- Closes a ball thrower's housing from below. Datum: tilt axis, at the housing's underside; x across, y to the rear.
- Housing outline: 630 mm wide, y = −51.5 to 390, front corners swept back.
- Side panels above: M5 threads at x = ±297, y = 60 and 230.
- A 230 × 76 mm wheel reaches through, axle along x at y = 145, 38 to 44 mm up. Its 76 mm motor lies on the same axis, x = 58 to 168.
- A guard hangs below: 4.5 mm holes at (±66, 75 and 215) and (150, 109 and 181), reached only from underneath.
- Two rear covers meet at x = 0, inner face y = 388.5, with 5.5 mm holes at x = ±18, 17 mm up.
- Four M20 cable glands on the right and left.
- Below: a bar at 36 mm (keep 25 mm with the rear 1° down) and, at y = ±20, a beam at 11 mm. The front tilts 14° down; the axis is 185 mm up.
- Yearly: 40.

The floor closes the housing and carries a light guard and some cables, so 1.5 mm 5052 aluminium is enough. It is laser cut, folded and powder coated. Lying flat, it leaves 34.5 mm to the bar below. One degree of tilt takes about 7 mm of that at the rear edge. At 14° the front edge passes the beam by only 2.6 mm.

The wheel's opening is 86 × 232 mm. That leaves 5 mm at each side of the tyre. With the axle at its lowest, the wheel is 217 mm long at floor level, so 7.5 mm remain at each end. A 48 mm wide slot runs on to x = 176, because the motor's lowest line then comes level with the floor.

Six M4 self-clinching nuts let the guard be screwed on from below. At the rear, a 72 mm wide lip folds up between two relief cuts. Its two M5 clinch nuts hold both covers at their seam, where thin sheet would otherwise gape. Four plain 5.5 mm holes meet the side panels, and four 20.2 mm holes take the glands.

CAD program (build123d, mm):

```python
"""Head floor."""

from build123d import *

SIDES = (-1, 1)
REAR = (0, 1, 0)
DOWN = (0, 0, -1)
UP = (0, 0, 1)
CLEAR = {3: 3.4, 4: 4.5, 5: 5.5, 6: 6.6, 8: 9, 10: 11, 16: 17.5}  # clearance holes
HEAD_HALF = 313.5
HEAD_REAR = 390
NIP = 145
LID_SCREW_X, LID_SCREWS_Y = 297, (60, 230)
COVER_T = 1.5
COVER_R = 30
FLOOR_LIP = (36, 30)
LIP_SCREWS = [(s * 18, 17) for s in SIDES]
NOSE_Y, NOSE_HALF, NOSE_SWEEP = -50, 160, 30
GUARD_HALF = 43
GUARD_SCREWS = (66, 70)
TROUGH_L = 176
TROUGH_SCREWS = (150, 36)
GLAND_HOLE = 20.2
FLOOR_GLANDS = ((205, NIP - 18), (205, NIP + 18), (-205, NIP + 18), (245, NIP))  # three motors and the loom


def facing(point, way):
    """The place at point whose z axis points that way."""
    return Plane(origin=point, z_dir=way).location


def pattern(across, along):
    """The corners of a rectangle about the origin, or the ends of a line."""
    return sorted({(a * across / 2, b * along / 2) for a in SIDES for b in SIDES})


def across(points, y=0):
    return [(x, y, z) for x, z in points]


def flat(points, z=0):
    return [(x, y, z) for x, y in points]


def pierce(points, way, d, length=200):
    """Holes to both sides of each point."""
    with Locations(*[facing(p, way) for p in points]):
        Cylinder(d / 2, length, mode=Mode.SUBTRACT)


def outline(plane, corners):
    """A polygon whose corners (u, v, radius) may be rounded."""
    with BuildSketch(plane) as shape:
        Polygon(*[c[:2] for c in corners], align=None)
        for u, v, radius in (c for c in corners if len(c) > 2):
            fillet(shape.vertices().sort_by_distance((u, v, 0))[0], radius)
    return shape.sketch


def folded(plane, points, t, r=None):
    """The section of a folded sheet: one face runs through points, the metal lies to their left, r is the inside radius."""
    r, path = r or t, [Vector(*p) for p in points]
    ways = [(b - a).normalized() for a, b in zip(path, path[1:])]
    lefts = [Vector(-w.Y, w.X) for w in ways]
    mitres = [lefts[0], *((a + b) / (1 + a.dot(b)) for a, b in zip(lefts, lefts[1:])), lefts[-1]]
    back = [p + m * t for p, m in zip(path, mitres)]
    turns = [None, *(a.cross(b).Z > 0 for a, b in zip(ways, ways[1:])), None]
    near = [(p.X, p.Y) if left is None else (p.X, p.Y, r + t * left) for p, left in zip(path, turns)]
    far = [(p.X, p.Y) if left is None else (p.X, p.Y, r + t * (not left)) for p, left in zip(back, turns)]
    return outline(plane, near + far[::-1])


CLINCH = {4: (5.4, 7.9, 2), 5: (6.4, 8.7, 2), 6: (8.7, 11, 4), 8: (10.5, 12.7, 5.5)}  # shank, body, height
LID_FIXINGS = [(s * LID_SCREW_X, y) for s in SIDES for y in LID_SCREWS_Y]
GUARD_FIXINGS = [(x, NIP + y) for x, y in pattern(2 * GUARD_SCREWS[0], 2 * GUARD_SCREWS[1]) + [(TROUGH_SCREWS[0], s * TROUGH_SCREWS[1]) for s in SIDES]]


def head_plan():
    x, front = HEAD_HALF + COVER_T, NOSE_Y - COVER_T
    half = [(NOSE_HALF, front), (x, front + NOSE_SWEEP, 5), (x, HEAD_REAR, COVER_R + COVER_T)]
    return outline(Plane.XY, half + [(-c[0], *c[1:]) for c in half[::-1]])


(half, high), wall, root = FLOOR_LIP, HEAD_REAR - COVER_T, HEAD_REAR - 8
with BuildPart() as floor:
    extrude(head_plan(), amount=COVER_T, dir=DOWN)
    with BuildSketch():
        with Locations((0, NIP)):
            RectangleRounded(2 * GUARD_HALF, 232, 5)
            RectangleRounded(TROUGH_L, 48, 5, align=(Align.MIN, Align.CENTER))
        with Locations((0, HEAD_REAR)):
            RectangleRounded(2 * half + 6, 2 * (HEAD_REAR - root), 1)
    extrude(amount=-COVER_T, mode=Mode.SUBTRACT)
    extrude(folded(Plane.YZ, [(root, -COVER_T), (wall, -COVER_T), (wall, high)], COVER_T), amount=half, both=True)
    pierce(across(LIP_SCREWS, wall), REAR, CLINCH[5][0], 10)
    pierce(flat(LID_FIXINGS), UP, CLEAR[5])
    pierce(flat(GUARD_FIXINGS), UP, CLINCH[4][0])
    pierce(flat(FLOOR_GLANDS), UP, GLAND_HOLE)

result = floor.part
```
